Seal a 6.5 mm round cable where it leaves a motor's connection cap. The cap is lowered over cable and seal and screwed down, and its screws do all the squeezing.

Take the cable's axis as datum. The cap's pocket is 4 mm long along the cable. It is 9.6 mm wide, round at 4.8 mm radius on the far side, with nearly straight sides toward the motor. There it is closed by a flat gasket, 4.2 mm from the axis. The pull on the cable is taken elsewhere.

Oil mist and splashes get at it, and the motor's side runs at up to 95 °C. The lead's maker threads it on before the plug goes on. Yearly quantity: 20,000.

Rubber hardly changes its volume, so the pocket must be nearly filled but never overfilled, or the cap won't close. That settles the size.

The outline is the pocket's own, 0.35 mm larger all round: 10.3 mm wide, round on one side and flat on the other, 4.55 mm from the axis. Beside the cable the wall is squeezed from 1.9 to 1.55 mm, about 18%, against jacket and cap alike. To make room for that, the grommet is only 3 mm long in the 4 mm pocket. Squeezed, it fills about 95% of it.

The bore equals the cable's 6.5 mm, so it threads on easily and seals only when the cap is down. There is no slit that could leak.

FKM suits oil and 95 °C. The section is the same throughout, so it is pressed in a simple mould that parts at one flat end.

CAD program (FreeCAD, mm):

```python
"""Power grommet. z runs along the cable, and +x toward the housing."""

import FreeCAD as App
import Part
from FreeCAD import Vector

GASKET_SET = 0.8
CABLE_UP = 5  # the power cable's centre, off the housing
BLOCK_W = 9.6
BLOCK_T = 4
BLOCK_SQUEEZE = 0.35
BLOCK_FILL = 0.75  # of the pocket's length, before the rubber is squeezed
CABLE_D = 6.5
CAP_CABLE = CABLE_UP - GASKET_SET

r = BLOCK_W / 2 + BLOCK_SQUEEZE
flat = CAP_CABLE + BLOCK_SQUEEZE
length = BLOCK_FILL * BLOCK_T
z = -length / 2

arc = Part.Arc(Vector(0, r, z), Vector(-r, 0, z), Vector(0, -r, z)).toShape()
sides = Part.makePolygon([Vector(0, -r, z), Vector(flat, -r, z), Vector(flat, r, z), Vector(0, r, z)])
profile = Part.Face(Part.Wire([arc] + sides.Edges))
grommet = profile.extrude(Vector(0, 0, length))
grommet = grommet.cut(Part.makeCylinder(CABLE_D / 2, length + 2, Vector(0, 0, z - 1)))

result = grommet
Part.show(result)
```
